Bottom for a small hardener tank, 40 a year.

The tank's shell is a stainless cylinder, 160 mm outside with a 2.66 mm wall, open at its lower edge; call that edge zero. In the middle, underneath, sits an outlet boss of 29.75 mm diameter with a 16 mm passage. The boss has a flat top face, which may lie anywhere from 30 to 45 mm below zero.

Air pressure on the hardener reaches 3 bar. The tank is emptied through the outlet and wiped out by hand from above, so there should be no corner where hardener can set.

Hardener and welding both point to 304, in the shell's own 2.66 mm so that the edges meet flush. At 40 a year a round blank spun over a simple former needs no press tool.

The dish is 36 mm deep. Its upper 11 mm are straight, which keeps the weld to the shell off the bend. The corner has a 25 mm outside radius that a cloth can follow. The floor is flat, so the boss welds on square, round a 16 mm hole.

A flat floor is the weak choice under pressure. Taken as a disc held at the shell, it sees 0.75 x 0.3 x (77.3 / 2.66)² = 190 MPa at 3 bar, close to the yield of 304. The boss stiffens the middle, but every tank needs a proof test, and thicker sheet is the remedy if the floor stays bulged. A film of hardener will also stay on the flat and has to be wiped out.

CAD program (build123d, mm):

```python
"""Tank dish. z = 0 is the floor's underside, where the boss sits; the shell's lower edge, the brief's zero, is at z = 36."""

from dataclasses import dataclass
from functools import cache
from build123d import *

GAUGE_12 = 2.66


def outline(corners):
    """A face through corners (u, v), or (u, v, radius) where they are rounded."""
    with BuildSketch() as sketch:
        with BuildLine():
            Polyline(*[corner[:2] for corner in corners], close=True)
        make_face()
        for u, v, *radius in corners:
            if radius:
                fillet(sketch.vertices().sort_by_distance((u, v, 0))[0], radius[0])
    return sketch.sketch


def lathe(profile, mode=Mode.ADD, at=Location()):
    """A profile of (diameter, z), revolved about z."""
    revolve(at * Plane.XZ.location * outline([(d / 2, *rest) for d, *rest in profile]), Axis(at), mode=mode)


@dataclass(frozen=True)
class Tank:
    d: float
    deep: float
    flange: float
    circle: float
    bolts: int


SMALL = Tank(160, 470, 280, 240, 8)
SHELL_T = GAUGE_12
DISH_H = 36
DISH_R = 25
OUTLET_THREAD = 16


@cache
def make_tank_dish():
    inside = SMALL.d - 2 * SHELL_T
    with BuildPart() as dish:
        lathe([(OUTLET_THREAD, 0), (SMALL.d, 0, DISH_R), (SMALL.d, DISH_H), (inside, DISH_H), (inside, SHELL_T, DISH_R - SHELL_T), (OUTLET_THREAD, SHELL_T)])
    return dish.part


result = make_tank_dish()
```
